Three coil cords link the fixed mast of a tracking mount to its turning base. They need a fixed tray that keeps them from tangling as the base turns 330 degrees each way. 20 a year.

- Stands on a mast cap of 130 mm diameter with a lug toward 0°; heights count from its top. M5 threads at radius 70 mm (0°), 57 mm (120°) and 57 mm (240°). Six M8 screw heads, 13 mm across and 8 mm high, stand on it at radius 47.5 mm, every 60° from 30°.
- A cable gland, 42 mm across and 28 mm high, stands in the cap's centre.
- Cords of 9.5, 6 and 5 mm rise from it and turn outward at 0°, 222° and 138°, with their centres at 59, 70 and 78 mm.
- The coils tighten to 69 mm inside diameter and open to 198 mm outside.
- Their upper ends leave outward, no lower than 108 mm.
- Carries a 10 x 5 mm disc magnet at 270°, height 82 mm, facing out. A switch passes at radius 113 mm and needs a 4 mm gap.
- Inside the mount's ventilated box, which stands outdoors at -20 to +50 °C.

The shape is a core with side openings, a floor and a guard, and only 20 are needed, so I print it in one piece from PA12 powder.

The core is 64 mm outside, so the tightest coil at 69 mm never grips it. The guard is 204 mm inside and clears the widest at 198 mm. The floor lies 54 mm up, just under the lowest cord. The guard ends at 104 mm, because the cords cross it at 108; the core goes on to 137 mm.

Each cord leaves through a 14 mm slot that starts at its own height and is open at the top, so a cord with its plug on can be laid in. Walls are 3 mm, and a cone under the 4 mm floor stiffens its root.

Three feet, 6 mm thick, take the screws. Holes of 11 mm in the floor above let the driver down to them. A small boss on the guard takes the magnet, with its face at 109 mm radius; the pocket is 10.4 mm wide, so the magnet is glued in.

The part in FreeCAD (millimetres):

```python
"""Wrap tray. Stands on the mast cap, whose top is z = 0; the heights among the constants count from the mount's foot, 172.7 mm lower. The coil cords come out through slots in its core and lie on its floor, inside its guard."""

import math
import FreeCAD as App
import Part
from FreeCAD import Vector

NEST_PLAY = 0.2
MAST_NECK_Z = 132
STOP_T = 20
STOP_END_PLAY = 0.7
MAST_TOP = MAST_NECK_Z + STOP_T + STOP_END_PLAY

# The coil cords through the azimuth axis: diameter, place in the gland, where -y is the tray's 0°, and the coil's heights
CORDS = [
    (9.5, (0, -4.5), (232, 285)),
    (6, (-4.5, 5), (243, 296)),
    (5, (4.5, 5), (251, 296)),
]
WRAP_GLAND_AT = (-125, 58, 290)
WRAP_Z = MAST_TOP + STOP_T
WRAP_CORE_D, WRAP_GUARD_D, WRAP_WALL, WRAP_SLOT = 64, 210, 3, 14  # the coils close to 69 inside and open to 198 outside
WRAP_FLOOR_Z, WRAP_RIM_Z, WRAP_CORE_Z = 227, 277, 310
WRAP_FEET, WRAP_FOOT_W, WRAP_FOOT_T, WRAP_DRIVER_D = ((70, 0), (57, 120), (57, 240)), 16, 6, 11  # radius and angle of each screw
SECTOR_SWITCH = (52, 20, 12)
SECTOR_Z = 255
SECTOR_GAP = 4
SECTOR_MAGNET = (10, 5)
UP = Vector(0, 0, 1)


def drill(at, d, depth):
    """Like holes, going down from their mouths."""
    return [Part.makeCylinder(d / 2, depth, p, -UP) for p in at]


def polar(r, angle, z=0):
    return Vector(r * math.cos(math.radians(angle)), r * math.sin(math.radians(angle)), z)


def wrap_bolts(z):
    return [polar(r, a, z) for r, a in WRAP_FEET]


def span(xs, width, corner, thickness):
    """A plate with rounded corners between two x values."""
    plate = Part.makeBox(xs[1] - xs[0], width, thickness, Vector(xs[0], -width / 2, 0))
    return plate.makeFillet(corner, [e for e in plate.Edges if e.BoundBox.ZLength > thickness / 2])


SECTOR_R = -WRAP_GLAND_AT[0] - SECTOR_SWITCH[2] - SECTOR_GAP
SECTOR_SEAT = Vector(0, -SECTOR_R, SECTOR_Z - WRAP_Z)

core, guard, wall = WRAP_CORE_D / 2, WRAP_GUARD_D / 2, WRAP_WALL
floor, rim, top = (z - WRAP_Z for z in (WRAP_FLOOR_Z, WRAP_RIM_Z, WRAP_CORE_Z))

points = [(core - wall, 0), (core, 0), (core, floor - 20), (core + 16, floor - 4), (guard, floor - 4), (guard, rim), (guard - wall, rim), (guard - wall, floor),
          (core, floor), (core, top), (core - wall, top)]
half = Part.Face(Part.makePolygon([Vector(x, 0, z) for x, z in points + points[:1]]))
tray = half.revolve(Vector(0, 0, 0), UP, 360)
tray = tray.makeFillet(1.2, [e for e in tray.Edges if isinstance(e.Curve, Part.Circle) and e.CenterOfMass.z > rim - 1])

added = []
for r, angle in WRAP_FEET:
    foot = span((core - wall + 1, r + WRAP_FOOT_W / 2), WRAP_FOOT_W, 1, WRAP_FOOT_T)
    added.append(foot.rotated(Vector(0, 0, 0), UP, angle))
added.append(Part.makeCylinder(SECTOR_MAGNET[0] / 2 + wall, SECTOR_R - guard + 2, SECTOR_SEAT, Vector(0, 1, 0)))
tray = tray.multiFuse(added).removeSplitter()

cuts = []
for d, seat, z in CORDS:
    slot = Part.makeBox(12, WRAP_SLOT, top, Vector(core - 11, -WRAP_SLOT / 2, z[0] - d / 2 - WRAP_Z))
    cuts.append(slot.rotated(Vector(0, 0, 0), UP, 90 + math.degrees(math.atan2(seat[1], seat[0]))))
cuts.append(Part.makeCylinder(SECTOR_MAGNET[0] / 2 + NEST_PLAY, SECTOR_MAGNET[1] + 0.0, SECTOR_SEAT, Vector(0, 1, 0)))
cuts += drill(wrap_bolts(WRAP_FOOT_T), 5.5, WRAP_FOOT_T)  # fixing screws
cuts += drill(wrap_bolts(floor), WRAP_DRIVER_D, 10)  # driver
for tool in cuts:
    tray = tray.cut(tool)

result = tray.removeSplitter()
Part.show(result)
```
